- An M1.6 screw in the end of a gripper jaw is the target of an inductive switch. This part sits under its head and keeps it steady at any setting.
- Datum: the jaw's end face.
- Screw: 1.6 mm shank, head 3.2 mm across. The head's underside normally stands 2.6 mm from the datum, and users need about 1 mm of adjustment.
- A second screw, 3.5 mm to the side, also has a 3.2 mm head. The part must not press against it.
- The jaw starts and stops up to several times a second; grease is present.
- The screw has its own locking patch. Required: 1,000 a year.

The screw should turn for setting yet never rattle, so the spacer has to stay squeezed over the whole range. A length of NBR tube does that, stands grease, and needs only a straight cut.

Its free length is 3.2 mm. At the normal setting it is pressed to 2.6 mm, or 19%. I allow 8 to 45% of squeeze, which lets the head stand from about 2.9 down to 1.8 mm: 1.2 mm of adjustment. Beyond that the user cuts the tube shorter or doubles it.

The hole is 1.6 mm, to sit closely on the shank. The outside is 2.8 mm, less than the screw head. At full squeeze it bulges to about 3.5 mm and still leaves 0.15 mm to the neighbouring head.

CAD program (OpenSCAD, mm):

```openscad
// Long spacer, at its free length. The origin is its middle, and the jaw's end face lies at z = -1.6.

$fn = 96;

switch_thread_d = 1.6;  // the jaw's thread for the screw
spacer_d = 2.8;
long_spacer_free = 3.2;
length = long_spacer_free;
eps = 0.01;

difference() {
    cylinder(d = spacer_d, h = length, center = true);
    cylinder(d = switch_thread_d, h = length + 2 * eps, center = true);
}
```
